This hub drives a bought 280 mm scrubbing brush that snaps on from below. Heights count from the brush's back, up positive.

- Shaft: 20 mm, below a 25 mm shoulder at +14 that the hub is clamped against, with a 6 × 6 × 25 key centred at −1; its end lies at −16, tapped M8 for a screw with a 24 mm washer.
- Brush socket: three lobes of 20 mm on a 60 mm circle round a 60 mm core, 8 deep; below them, spring fingers that close on a 40 mm neck at −19.
- The socket's 45° funnel is 60 mm wide at its mouth. A new brush may lie 15 mm off centre as the hub comes down.
- The deck is at +16. The floor is at −50, and at −30 with worn bristles.

Torque is 12 N m, 24 at peak, in water and detergent. Two a machine, 400 a year.

Nearly every surface is round about the shaft, so the hub is turned from 6061-T6 bar. Only the lobes are milled and the keyway broached. Aluminium resists water and neutral detergent, and is strong enough: at 24 N m the key carries 2,400 N on 2.5 × 19 mm, about 50 MPa.

The lower end is a cone with a 29 mm tip. The funnel's mouth has a radius of 30 mm, so the tip lands inside it from 15 mm off. A bead of 40.8 mm above the cone spreads the brush's fingers, which then close on the 40 mm neck.

The three lobes take the torque, and leave the snap to hold only the brush's weight. A 90 mm flange bears on the brush's back and keeps it square.

The tip reaches to −27, which leaves 3 mm over the floor when the bristles are worn. Washer and screw head therefore sit in a recess, 25 mm wide and 10 deep.

The model, in CadQuery:

```python
"""Brush hub. Its cone centres the brush, which snaps over the bead, and is driven by the three lobes.
Here z counts up from the floor under new bristles, so the brush's back lies at z = 50."""

import math
import cadquery as cq

STUB_D = 20
KEY_PLAY = (0.04, 0.3)
HUB_KEY = (6, 6, 3.5, 25)
HUB_Z, HUB_FLANGE, HUB_NECK, HUB_BEAD, BEAD_RAMP = (23, 31, 42, 50, 56, 64), 90, 40, 40.8, 1.3
HUB_TIP = 29  # its cone finds the funnel of a brush that lies up to 15 off
HUB_RECESS = (25, 10)  # keeps washer and screw off the floor when the bristles have worn by 20
LOBE_CORE, LOBE_AT, LOBE_D, LOBE_BLEND = 60, 30, 20, 7

tip, bead, neck, flange, collar, top = HUB_Z

lobes = (
    cq.Workplane("XY", origin=(0, 0, neck))
    .circle(LOBE_CORE / 2)
    .extrude(flange - neck)
    .polarArray(LOBE_AT, 0, 360, 3)
    .circle(LOBE_D / 2)
    .extrude(flange - neck)
    .edges("|Z")
    .filter(lambda e: abs(math.hypot(e.Center().x, e.Center().y) - LOBE_CORE / 2) < 0.01)
    .fillet(LOBE_BLEND)
)

hub = (
    cq.Workplane("XZ")
    .polyline([(0, tip), (HUB_TIP / 2, tip), (HUB_BEAD / 2, bead - 2), (HUB_BEAD / 2, bead - BEAD_RAMP), (HUB_NECK / 2, bead), (HUB_NECK / 2, flange),
               (HUB_FLANGE / 2, flange), (HUB_FLANGE / 2, collar), (HUB_NECK / 2, collar), (HUB_NECK / 2, top), (0, top)])
    .close()
    .revolve(360, (0, 0, 0), (0, 1, 0))
    .union(lobes)
)

key_reach = STUB_D / 2 - HUB_KEY[2] + HUB_KEY[1] + KEY_PLAY[1]
keyed_bore = (
    cq.Workplane("XY")
    .circle(STUB_D / 2)
    .extrude(top)
    .union(cq.Workplane("XY").box(key_reach, HUB_KEY[0] + KEY_PLAY[0], top, centered=(False, True, False)))
)
recess = cq.Workplane("XY", origin=(0, 0, tip)).circle(HUB_RECESS[0] / 2).extrude(HUB_RECESS[1])

result = hub.cut(keyed_bore).cut(recess)
```
